A spraying drone's tank rests on two beams, one each side. This is the left one. It also stiffens the side plate outside it.

Datum: middle of the beam on the side plate's inner face; u forward along the beam, v up, w inboard.

- Tank pad, 300 x 24 mm: centre u 35, w 18, underside v 28. Load 780 N in a 3 g landing.
- M4 screws through the side plate, (u, v): (-180, ±14), (-10, ±14), (150, ±14); pump stay (-79.7, -9.6), (-75.6, 9.9), (188.6, -7.4); antenna (52, -6), (72, -6). No access for nuts.
- Antenna cable: 10 mm hole at (118, -8).
- Cable duct against v -28: M4 screws from below at u -110 and 140, w 14.
- A 25 mm square cross beam, underside v -24: M4 screw passes up into it at u -172, w 14.
- Free length: u -210 to 210.
- Outdoors, spray chemicals. 200 a year.

The side plate lies outside, the tank above and the duct below, and the cross beam comes in from inboard, so a channel open inboard suits: a web on the side plate and two flanges. The section is constant, so I extrude it in 6063-T6, saw it to 410 mm and anodise it.

The height is 56 mm, from pad to duct. The upper flange reaches 30 mm inboard, the far edge of the pad. The lower one carries only screws and the cross beam's end, so 22 mm is enough.

The wall is 4 mm. The pad's load acts 14 mm from the web: 780 x 14 / (300 x 4² / 6) = 14 MPa, which is low. The threads need the thickness more: 4 mm gives an M4 screw between five and six turns, so the eleven web screws and the duct's two need no nuts. Of the screw holes, only the cross beam's is drilled clear, at 4.5 mm.

The model, in FreeCAD:

```python
"""Left beam. X is u and Z is v; Y runs outboard from the aircraft's middle plane, so w = 236 - Y."""

import FreeCAD as App
import Part
from FreeCAD import Vector


def both(points):
    """The points and their mirror images across the first axis."""
    return [(a, side * b) for a, b in points for side in (1, -1)]


CLEAR = {2: 2.4, 3: 3.4, 4: 4.5, 5: 5.5, 6: 6.6, 8: 9}
WEB_Y = 236  # inner face of a side plate
BEAM_SLOPE, BEAM_HIGH, BEAM_WALL, BEAM_WIDE, BEAM_HALF = 12, 56, 4, 26, 205
CHANNEL_SCREWS = both([(-180, 14), (-10, 14), (150, 14)])
BEAM = App.Placement(Vector(0, 0, 536), App.Rotation(Vector(0, 1, 0), -BEAM_SLOPE))
WEB_OUT = WEB_Y + BEAM_WALL
FLANGE_Y = 222  # line of the lower flange's screws
DUCT_SCREWS = (-110, 140)
BATTERY_BEAM_X = -172
SHELF_TIP = 206
ANTENNA_SCREWS = [(52, -6), (72, -6)]
COAX_HOLE = (118, -8)
COAX_HOLE_D = 10
CLIP_X = -76
BRACE_SCREW = (186, 568)
STAY_SCREWS = [(CLIP_X, 510), (CLIP_X, 530)]


def side_view(place, x, z):
    point = place.multVec(Vector(x, 0, z))
    return point.x, point.z


def web_holes(d, points):
    """Holes through the web, at (x, z)."""
    return [Part.makeCylinder(d / 2, BEAM_WALL, Vector(x, WEB_Y, z), Vector(0, -1, 0)) for x, z in points]


def flange_holes(d, xs):
    """Holes through the lower flange, on its line of screws."""
    return [Part.makeCylinder(d / 2, BEAM_WALL, Vector(x, FLANGE_Y, -BEAM_HIGH / 2)) for x in xs]


def turned_over(points):
    return [(x, -y) for x, y in points]


def channel_holes():
    """Screws that pass the side plate into the channel's web, seen from the side."""
    return STAY_SCREWS + [BRACE_SCREW] + [side_view(BEAM, *p) for p in ANTENNA_SCREWS + CHANNEL_SCREWS]


def channel_section():
    z = BEAM_HIGH / 2
    upper, lower = (
        [(WEB_Y, z), (tip, z), (tip, z - BEAM_WALL), (WEB_Y - BEAM_WALL, z - BEAM_WALL)]
        for tip in (SHELF_TIP, WEB_OUT - BEAM_WIDE)
    )
    points = [Vector(-BEAM_HALF, y, z) for y, z in upper + turned_over(lower[::-1])]
    return Part.Face(Part.makePolygon(points + points[:1]))


def side_beam():
    """The channel; X along it."""
    beam = channel_section().extrude(Vector(2 * BEAM_HALF, 0, 0))
    cutters = web_holes(4, [side_view(BEAM.inverse(), *p) for p in channel_holes()])
    cutters += web_holes(COAX_HOLE_D, [COAX_HOLE])
    cutters += flange_holes(4, DUCT_SCREWS)
    cutters += flange_holes(CLEAR[4], [BATTERY_BEAM_X])
    return beam.cut(cutters)


result = side_beam()
Part.show(result)
```
